This gear takes the slewing motor's drive to a hollow reducer in a robot's base, with a fixed cable tube running through its middle. 400 a year.

Heights are from the reducer's input face, upward, on the slewing axis:
- Input flange at 0: 112 mm across, 64 mm bore, six M6 threads on radius 50.
- Pinion: module 2, 25 teeth, 20° pressure angle, axis 115 mm away, teeth from −6 to 18.
- Ball bearing 80 × 100 × 10, its outer ring seated in the casting from 20 upward. The gear carries the inner ring.
- Fixed tube: 60 mm outside.
- Casting: a room of 193 mm diameter, with its roof at 20.

The gear sees 83 N m at peak and 833 rpm, reversing constantly, in fluid grease. The reducer alone sets its height.

The centre distance fixes the teeth: 2 × 115 / 2 − 25 = 90, so the pitch circle is 180 mm and the tips 184 mm, inside the 193 mm room.

At peak the tooth force is 83 / 0.09 = 920 N. Over an 18 mm face that is a nominal 26 MPa, or roughly 105 MPa at the root with the usual form factors. Constant reversing and wear decide the material more than strength: 16MnCr5, turned, hobbed, case-hardened, then ground on flanks and bearing seat.

The lower face has a 2 mm recess that centres on the 112 mm flange. It is hard-turned true to the bearing seat, because case-hardening distorts it by more than a centring fit allows. Six M6 screws go in from above, sunk 7 mm so that their heads stay below the face. A shoulder of 85 mm lifts the bearing clear of the teeth and leaves 4 mm between gear and roof. The seat is 80.02 mm for a light press. The 64 mm bore clears the still tube by 2 mm all round.

The part in build123d (millimetres):

```python
"""Centre gear on J1, the slewing axis. Heights count from the robot's floor: the reducer's input face, 0 in the brief, lies at 246."""

import math
from typing import NamedTuple
from build123d import *

Z = Vector(0, 0, 1)
ORIGIN = Vector(0, 0, 0)
SLOT_RUN = 1.5  # a dowel's slot is this much longer than wide
LEAD_IN, MOUTH = 0.8, 0.5  # chamfers of a seat, and of a reamed hole
CLEAR = {3: 3.4, 4: 4.5, 5: 5.5, 6: 6.6, 8: 9, 10: 11, 12: 13.5, 16: 17.5}
HEAD = {3: 5.5, 4: 7, 5: 8.5, 6: 10, 8: 13, 10: 16, 12: 18, 16: 24}
DRILL_POINT = 140


class Holes(NamedTuple):
    """Like holes. out points out of the metal; a pitch makes them threads; sink is a counterbore's diameter, depth and height above the spots."""
    out: Vector
    spots: list
    d: float
    depth: float
    pitch: float = 0
    sink: tuple = ()
    reamed: bool = False


class Flat(NamedTuple):
    """A machined rectangle with round corners. Its floor lies at centre, and the metal goes up to rise above it."""
    out: Vector
    centre: Vector
    size: tuple
    rise: float
    corner: float = 10


class Kidneys(NamedTuple):
    """Three like pockets along arcs round centre, which lies on their floor. The first one's middle is at turn."""
    out: Vector
    centre: Vector
    r: float
    width: float
    half: float  # of the angle between the centres of its round ends
    turn: float
    rise: float


class Slot(NamedTuple):
    """A dowel's slot with a lead-in; centre lies in its mouth. It points at a pilot's axis, so that the pilot centres and the dowel only clocks."""
    out: Vector
    centre: Vector
    turn: float
    width: float
    depth: float

    @property
    def spots(self):
        return [self.centre]


def plane_of(out, at=ORIGIN):
    """The main plane square to out, through at. Its coordinates are (y, z), (x, z) or (x, y)."""
    base = Plane.YZ if abs(out.X) > 0.5 else Plane.XZ if abs(out.Y) > 0.5 else Plane.XY
    return Plane(at, base.x_dir, base.z_dir)


def facing(out, at=ORIGIN, turn=0):
    """The place of a piece whose own z points along out."""
    return Plane(at, plane_of(out).x_dir, out).location * Rot(0, 0, turn)


def polar(r, angle):
    return r * math.cos(math.radians(angle)), r * math.sin(math.radians(angle))


def spaced(count, start=0):
    return [start + 360 * k / count for k in range(count)]


def spots(out, at, points):
    return [plane_of(out, Vector(at)).from_local_coords(p) for p in points]


def circle(out, at, r, angles):
    return spots(out, at, [polar(r, a) for a in angles])


def cleared(out, where, size, depth, sunk=None, above=0):
    return Holes(out, where, CLEAR[size], depth + 1, sink=() if sunk is None else (HEAD[size] + 1.5, sunk, above))


def pilot_drill(holes):
    """Diameter and depth of the drill that goes first."""
    if holes.pitch:
        return round(holes.d - holes.pitch + 0.01, 1), holes.depth + 2.5 * holes.pitch
    return (round(holes.d - 0.2, 1), holes.depth + 0.6) if holes.reamed else (holes.d, holes.depth)


def chamfered(points):
    """The points with each (u, v, -size) replaced by the two ends of its chamfer."""
    out = []
    for before, p, after in zip(points[-1:] + points[:-1], points, points[1:] + points[:1]):
        cut = len(p) > 2 and p[2] < 0
        out += [tuple(c - p[2] * (n - c) / math.dist(p[:2], q[:2]) for c, n in zip(p[:2], q)) for q in (before, after)] if cut else [p]
    return out


def outline(points):
    """A closed outline through (u, v), (u, v, radius) where the corner is round, or (u, v, -size) where it is chamfered."""
    points = chamfered(points)
    if sum(p[0] * q[1] - q[0] * p[1] for p, q in zip(points, points[1:] + points[:1])) < 0:
        points = points[::-1]
    with BuildSketch(mode=Mode.PRIVATE) as sketch:
        Polygon(*[p[:2] for p in points], align=None)
        for u, v, radius in [p for p in points if len(p) > 2]:
            fillet(sketch.vertices().sort_by_distance((u, v, 0))[0], radius)
    return sketch.face()


def oblong(u, v, width, height, corner):
    with BuildSketch(mode=Mode.PRIVATE) as sketch:
        with Locations((u, v)):
            RectangleRounded(width, height, corner)
    return sketch.face()


def kidney(r, width, half):
    """A slot along an arc that straddles the first axis."""
    with BuildSketch(mode=Mode.PRIVATE) as sketch:
        with BuildLine():
            for s in (-1, 1):
                CenterArc((0, 0), r + s * width / 2, -half, 2 * half)
                CenterArc(polar(r, s * half), width / 2, s * half, s * 180)
        make_face()
    return sketch.face()


def turned(profile, out=Z, at=ORIGIN, mode=Mode.ADD):
    """Revolves a half section of (radius, height) about out."""
    return revolve(facing(out, Vector(at)) * (Plane.XZ * outline(profile)), Axis(at, out), mode=mode)


def raised(shape, out, at, height, back=0, draft=0, edge=0, mode=Mode.ADD):
    """Extrudes an outline by height along out and by back the other way, with draft on both and a rounded edge."""
    plane, halves = plane_of(out, Vector(at)), []
    if not draft:
        return extrude(Pos(out * -back) * (plane * shape), height + back, dir=out, mode=mode)
    for way, length in [(w, h) for w, h in ((out, height), (-out, back)) if h]:
        half = Solid.extrude_taper(shape, Z * length, draft)
        half = half.fillet(edge, half.faces().sort_by(Axis.Z)[-1].edges()) if edge else half
        halves.append(plane * (half if way.dot(plane.z_dir) > 0 else half.mirror(Plane.XY)))
    return add(halves[0].fuse(halves[1]) if back and height else halves[0], mode=mode)


def drill_body(holes):
    """One hole of a set, with its mouth and the drill's point."""
    d, depth = pilot_drill(holes)
    top, steps = 0.5, [(holes.d / 2, -holes.depth), (d / 2, -holes.depth)] if d != holes.d else []
    mouth = [(holes.d / 2, top)]
    if holes.sink:
        wide, sunk, above = holes.sink
        top += above
        mouth = [(wide / 2, top), (wide / 2, -sunk), (holes.d / 2, -sunk)]
    if holes.reamed:
        mouth[-1:] = [(holes.d / 2 + MOUTH, top)] * (not holes.sink) + [(holes.d / 2 + MOUTH, 0), (holes.d / 2, -MOUTH)]
    point = depth + d / 2 / math.tan(math.radians(DRILL_POINT / 2))
    return turned([(0, top), *mouth, *steps, (d / 2, -depth), (0, -point)], mode=Mode.PRIVATE)


def bodies_of(cut):
    """What a face, a seat, a slot or a set of holes takes away."""
    if isinstance(cut, Holes):
        body = drill_body(cut)
        return [facing(cut.out, p) * body for p in cut.spots]
    if isinstance(cut, Slot):
        bodies = []
        for width, depth, draft in ((cut.width, cut.depth, 0), (cut.width + 2 * MOUTH, MOUTH, 45)):
            with BuildSketch(mode=Mode.PRIVATE) as sketch:
                SlotCenterToCenter(SLOT_RUN, width, rotation=cut.turn)
            bodies.append(raised(sketch.face(), -cut.out, cut.centre, depth, draft=draft, mode=Mode.PRIVATE))
        return bodies
    if isinstance(cut, Flat):
        return [raised(oblong(0, 0, *cut.size, cut.corner), cut.out, cut.centre, cut.rise, mode=Mode.PRIVATE)]
    if isinstance(cut, Kidneys):
        return [raised(Rot(0, 0, turn) * kidney(cut.r, cut.width, cut.half), cut.out, cut.centre, cut.rise, mode=Mode.PRIVATE) for turn in spaced(3, cut.turn)]
    r, inner = cut.d / 2, cut.island / 2
    wall, core = [(r, cut.rise)], [(inner, cut.rise)]
    if cut.mouth and cut.island:
        core = [(inner - LEAD_IN, cut.rise), (inner - LEAD_IN, cut.mouth), (inner, cut.mouth - LEAD_IN)]
    elif cut.mouth:
        wall = [(r, cut.mouth - LEAD_IN), (r + LEAD_IN, cut.mouth), (r + LEAD_IN, cut.mouth + 0.1), (r, cut.mouth + 0.1)]
        core = [(0, cut.mouth + 0.1)]
    return [turned([(inner, 0), (r, 0), *wall, *core], cut.out, cut.centre, Mode.PRIVATE)]


def machine(cuts):
    """Takes a piece's named faces and seats off it, and then its holes."""
    faces = [cut for cut in cuts.values() if not isinstance(cut, Holes)]
    holes = [cut for cut in cuts.values() if isinstance(cut, Holes)]
    for step in filter(None, (faces, holes)):
        add([body for cut in step for body in bodies_of(cut)], mode=Mode.SUBTRACT)


def gear_outline(module, teeth, backlash):
    """Involute spur teeth of 20 degrees, one of them on the first axis."""
    pitch = module * teeth / 2
    base, tip, root = pitch * math.cos(math.radians(20)), pitch + module, pitch - 1.25 * module

    def half(r):
        roll = [math.acos(min(base / v, 1)) for v in (pitch, r)]
        return math.degrees((math.pi * module / 2 - backlash) / (2 * pitch) + math.tan(roll[0]) - roll[0] - math.tan(roll[1]) + roll[1])

    edges = []
    for a in spaced(teeth):
        up, down = ([(*polar(r, a + s * half(r)), 0) for r in (root, pitch, tip)] for s in (-1, 1))
        edges += [Edge.make_three_point_arc(*up), Edge.make_line(up[2], down[2]), Edge.make_three_point_arc(*down[::-1]),
                  Edge.make_line(down[0], (*polar(root, a + 360 / teeth - half(root)), 0))]
    return Face(Wire(edges))


def cut_teeth(module, teeth, low, high):
    gaps = Face(Wire.make_circle(module * (teeth / 2 + 2)), [gear_outline(module, teeth, BACKLASH).outer_wire()])
    raised(gaps, Z, Z * low, high - low, mode=Mode.SUBTRACT)


SIX = spaced(6)
BACKLASH = 0.04  # off each gear's teeth
J1_MODULE, J1_TEETH = 2, (25, 90)  # pinion, centre gear
GEAR_ROOF = 266
CENTRE_BEARING = (80, 100, 10)
SUN_TOP, SUN_FLANGE, SUN_BORE = 246, 112, 64  # the J1 reducer's input ends in a flange
CENTRE_TEETH = (SUN_TOP - 2, GEAR_ROOF - 4)
CENTRE_R = J1_MODULE * (J1_TEETH[1] / 2 + 1)
CENTRE_SEAT = CENTRE_BEARING[0] + 0.02  # m5
CENTRE_GEAR = [(SUN_BORE / 2, SUN_TOP, -0.5), (SUN_FLANGE / 2, SUN_TOP), (SUN_FLANGE / 2, CENTRE_TEETH[0], -LEAD_IN), (CENTRE_R, CENTRE_TEETH[0], -1), (CENTRE_R, CENTRE_TEETH[1], -1),
               (42.5, CENTRE_TEETH[1]), (42.5, GEAR_ROOF), (CENTRE_SEAT / 2, GEAR_ROOF), (CENTRE_SEAT / 2, GEAR_ROOF + CENTRE_BEARING[2], -LEAD_IN), (SUN_BORE / 2, GEAR_ROOF + CENTRE_BEARING[2], -0.5)]
CENTRE_CUTS = {"screws": cleared(Z, circle(Z, Z * CENTRE_TEETH[1], 50, SIX), 6, CENTRE_TEETH[1] - SUN_TOP, 7)}

with BuildPart() as gear:
    turned(CENTRE_GEAR)
    cut_teeth(J1_MODULE, J1_TEETH[1], *CENTRE_TEETH)
    machine(CENTRE_CUTS)

result = gear.part
```
